To hide a cable duct's 435 mm long channel we need 50,000 covers a year that press on at under 40 N, stay shut against 10 N at a corner and swing open 105° on either long edge; the moulds strip at most 0.25 mm and otherwise use straight slides. Measured from mid-length, mid-width and the height of the hinge axes, four fingers, 172.5 mm out and 28 mm wide, each carry a bar with an edge of 0.7 mm radius about an axis 21.9 mm from mid-width, 2.75 mm of free room behind and below it, a back face 16.8 mm from mid-width at 2.7 mm below the axis, tips 5.7 mm above it, and a stop 24.5 mm from mid-width, 2.8 mm below. Between them, nine springy lips a side reach out to 22.6 mm, 2.7 to 5.4 mm above the axis.

Each long edge has to be a clip and a hinge at once, so both are alike. The cover is an ABS injection moulding: a plate of 435 x 49 x 1.8 mm with a 1.25 mm skirt and a thinner inner rib along each side.

At the four corners the skirt ends in a hook that reaches 0.7 mm under the bar. Its back stays within 2.7 mm of the axis, so it turns in the free room. Behind each hinge finger the inner rib grows into a 12 mm tongue, bent 0.15 mm by the finger when shut, which stops rattle.

A 0.7 mm hook cannot strip, so end slides form it, and it runs only over the last 60 mm at each end. Between, a ridge of about 0.2 mm, low enough to strip, lies under the lips. Cross ribs 0.5 mm inside the hinge fingers keep the cover from sliding endwise, and they are deep at the skirt so that they still work when it is open.

The part in FreeCAD (millimetres):

```python
"""Cover, shut. X runs along it from mid-length, Y across it from mid-width, and Z up to its outer face, from 79 mm below the hinge axes (PIN_Z).

The pin is the round edge of a hinge finger's bar.
"""

import FreeCAD as App
import Part
from FreeCAD import Vector
from math import radians, sin, sqrt, tan

EDGE_R, BLEND_R, DRAFT = 0.7, 1, 0.6
SLOPE = tan(radians(DRAFT))
FLOOR = 2.5
BEAM_H = 10
FLOOR_Z = BEAM_H + FLOOR
FINGERS, PITCH = 11, 34.5
ROW_Y = 19
WALL, ROW_DRAFT = 3.3, 1  # of the fingers: at the root, and on the inner face
HEAD_W = 30.5
TIP_W = 25.5
HEAD_Z = 69.5
TIP_Z = 84.9
NOSE_R = 0.6
FINGER_XS = [(k - FINGERS // 2) * PITCH for k in range(FINGERS)]
KNUCKLE_X = FINGER_XS[-1]
PIN_Y = 21.9
PIN_Z = 79
PIN_R = 0.7
SWEEP, PLAY = 2.55, 0.2  # how far out and down from the hinge axis the hook is drawn (its rounded heel sweeps 2.66), and play, a quarter of which parts skirt and bar
BAR_Y = PIN_Y + PIN_R
POST_Z = 74
COVER_L, COVER_W, COVER_T, COVER_R, PLATE_Z = 435, 49, 1.8, 1.5, 85.1
SKIRT, ROOT_R, BEAD_Z, HEEL_R = 1.25, 0.5, 79.3, 2.4
RIDGE, RIDGE_Z = 0.2, 81.2  # inside the skirt, under the lips
SNAP, SEAT_Z, HOOK_R = 0.7, 78.7, 0.4  # beyond the cross ribs the bead is a hook that reaches under the bars
GUIDE, GUIDE_Z, GUIDE_R = 0.9, 78.2, 0.6
GUIDE_Y = 15.2
TONGUE_L, TONGUE_Z, TONGUE_R = 12, 76.3, 0.75  # behind each hinge finger the guide rib is a longer spring with a larger bead
PRELOAD = 0.15  # how far the hinge finger bends that tongue when the cover is shut
CROSS_T, CROSS_W, CROSS_H, CROSS_Z = 1.1, 3.6, 0.4, 77.4
END_PLAY = 0.5  # between cross rib and hinge finger
DEPTH = PLATE_Z + COVER_T
SKIRT_Y, BEAD_Y, HEEL_Z = BAR_Y + PLAY / 4, PIN_Y + SWEEP, PIN_Z - SWEEP
HOOK_Y = BAR_Y - SNAP - HOOK_R * (sqrt(2) - 1)  # the hook's corner before it is rounded
HOOK_Z = SEAT_Z - (SKIRT_Y - HOOK_Y)
CROSS_X = KNUCKLE_X - (HEAD_W - (HEAD_W - TIP_W) * (CROSS_Z - HEAD_Z) / (TIP_Z - HEAD_Z)) / 2 - END_PLAY


def inner_y(z):
    """Where the hinge fingers' back faces lie at this height."""
    return ROW_Y - WALL + (z - FLOOR_Z) * tan(radians(ROW_DRAFT))


def outline(*corners, crown=None):
    """A face through corners (y, z), or (y, z, radius) where they are rounded.

    It is closed by a line, or by an arc through the point crown.
    """
    points = [Vector(0, corner[0], corner[1]) for corner in corners]
    bends = []  # start, middle and end of each corner's arc
    for k, corner in enumerate(corners):
        point = points[k]
        if len(corner) == 2:
            bends.append((point, None, point))
            continue
        radius = corner[2]
        back = (points[k - 1] - point).normalize()
        ahead = (points[(k + 1) % len(points)] - point).normalize()
        half = back.getAngle(ahead) / 2
        inward = (back + ahead).normalize()
        reach = radius / tan(half)
        bends.append((point + back * reach, point + inward * (radius / sin(half) - radius), point + ahead * reach))

    edges = []
    for k, (start, middle, end) in enumerate(bends):
        last = bends[k - 1][2]
        if k == 0 and crown:
            edges.append(Part.Arc(last, Vector(0, *crown), start).toShape())
        else:
            edges.append(Part.LineSegment(last, start).toShape())
        if middle is not None:
            edges.append(Part.Arc(start, middle, end).toShape())
    return Part.Face(Part.Wire(edges))


def skirt_section(*edge):
    """A skirt, from its inner root over the corners of its edge to the bead on its outer face."""
    outer = SKIRT_Y + SKIRT
    return outline((SKIRT_Y - (PLATE_Z - SEAT_Z) * SLOPE, PLATE_Z, ROOT_R), *edge, (BEAD_Y, BEAD_Z, HOOK_R), (outer, BEAD_Z + BEAD_Y - outer),
                   (outer, PLATE_Z, ROOT_R), (COVER_W / 2, PLATE_Z), (SKIRT_Y, DEPTH - EDGE_R), (SKIRT_Y - BLEND_R, PLATE_Z))


def prism(section, start, end):
    """The section drawn along X from start to end."""
    return section.translated(Vector(start, 0, 0)).extrude(Vector(end - start, 0, 0))


def both_ends(shape):
    """The shape and its mirror image at the cover's other end."""
    return [shape, shape.mirror(Vector(0, 0, 0), Vector(1, 0, 0))]


heel_y = HOOK_Y + HOOK_Z - HEEL_Z

# between the cross ribs the skirt's edge flares to lead the lips in
flare = skirt_section((SKIRT_Y, HOOK_Z), ((SKIRT_Y + BEAD_Y) / 2, HEEL_Z, ROOT_R), (BEAD_Y, HOOK_Z, HEEL_R))
ridge = Part.makeCylinder(ROOT_R, 2 * CROSS_X, Vector(-CROSS_X, SKIRT_Y + ROOT_R - RIDGE, RIDGE_Z), Vector(1, 0, 0))
cover = prism(flare, -CROSS_X, CROSS_X).fuse(ridge)

# beyond them it is a hook with faces at 45 degrees, whose back is round about the pin
hook = skirt_section((SKIRT_Y, SEAT_Z), (HOOK_Y, HOOK_Z, HOOK_R), (heel_y, HEEL_Z, NOSE_R), (BEAD_Y, HEEL_Z + BEAD_Y - heel_y, HEEL_R))
cover = cover.multiFuse(both_ends(prism(hook, CROSS_X, COVER_L / 2)))

# guide rib, and its tongue
root, tip = GUIDE / 2 + (PLATE_Z - GUIDE_Z) * SLOPE, GUIDE / 2
guide = outline((GUIDE_Y + tip, GUIDE_Z), (GUIDE_Y + root, PLATE_Z, ROOT_R), (GUIDE_Y + 2 * GUIDE + ROOT_R, PLATE_Z),
                (GUIDE_Y, DEPTH - EDGE_R), (GUIDE_Y - 2 * GUIDE - ROOT_R, PLATE_Z), (GUIDE_Y - root, PLATE_Z, ROOT_R),
                (GUIDE_Y - tip, GUIDE_Z), crown=(GUIDE_Y, GUIDE_Z - tip))
cover = cover.fuse(prism(guide, -COVER_L / 2, COVER_L / 2))

# the rib is beaded only beyond the cross ribs, where it has room to spring off the core
cover = cover.multiFuse(both_ends(
    Part.makeCylinder(GUIDE_R, COVER_L / 2 - CROSS_X, Vector(CROSS_X, GUIDE_Y, GUIDE_Z), Vector(1, 0, 0))
))
bead = inner_y(TONGUE_Z) + PRELOAD - TONGUE_R
tongue = outline((bead, TONGUE_Z + TONGUE_R), (GUIDE_Y + tip, TONGUE_Z + TONGUE_R + ROOT_R), (GUIDE_Y + tip, GUIDE_Z),
                 (GUIDE_Y - tip, GUIDE_Z), (GUIDE_Y - tip, TONGUE_Z - TONGUE_R, TONGUE_R), (bead, TONGUE_Z - TONGUE_R),
                 crown=(bead + TONGUE_R, TONGUE_Z))
cover = cover.multiFuse(both_ends(prism(tongue, KNUCKLE_X - TONGUE_L / 2, KNUCKLE_X + TONGUE_L / 2)))

# cross rib: deep at the skirt, so that it still meets the hinge finger when the cover is open, and low at the guide rib, which must bend
cross = outline((GUIDE_Y, PLATE_Z), (GUIDE_Y, PLATE_Z - CROSS_H), (GUIDE_Y + 2 * GUIDE, PLATE_Z - CROSS_H),
                (SKIRT_Y - CROSS_W, CROSS_Z, ROOT_R), (SKIRT_Y + ROOT_R, CROSS_Z), (SKIRT_Y + ROOT_R, PLATE_Z))
cover = cover.multiFuse(both_ends(prism(cross, CROSS_X - CROSS_T, CROSS_X)))

# face plate; its round corners trim the skirts' ends
plate = Part.makeBox(COVER_L, COVER_W, COVER_T, Vector(-COVER_L / 2, -COVER_W / 2, PLATE_Z))
envelope = Part.makeBox(COVER_L, COVER_W, DEPTH - POST_Z, Vector(-COVER_L / 2, -COVER_W / 2, POST_Z))
envelope = envelope.makeFillet(COVER_R, [edge for edge in envelope.Edges if edge.BoundBox.ZLength > 1])
cover = plate.multiFuse([cover, cover.mirror(Vector(0, 0, 0), Vector(0, 1, 0))])
cover = cover.common(envelope).removeSplitter().Solids[0]
top = max(cover.Faces, key=lambda face: face.CenterOfMass.z)
cover = cover.makeFillet(EDGE_R, top.Edges)

result = cover
Part.show(result)
```
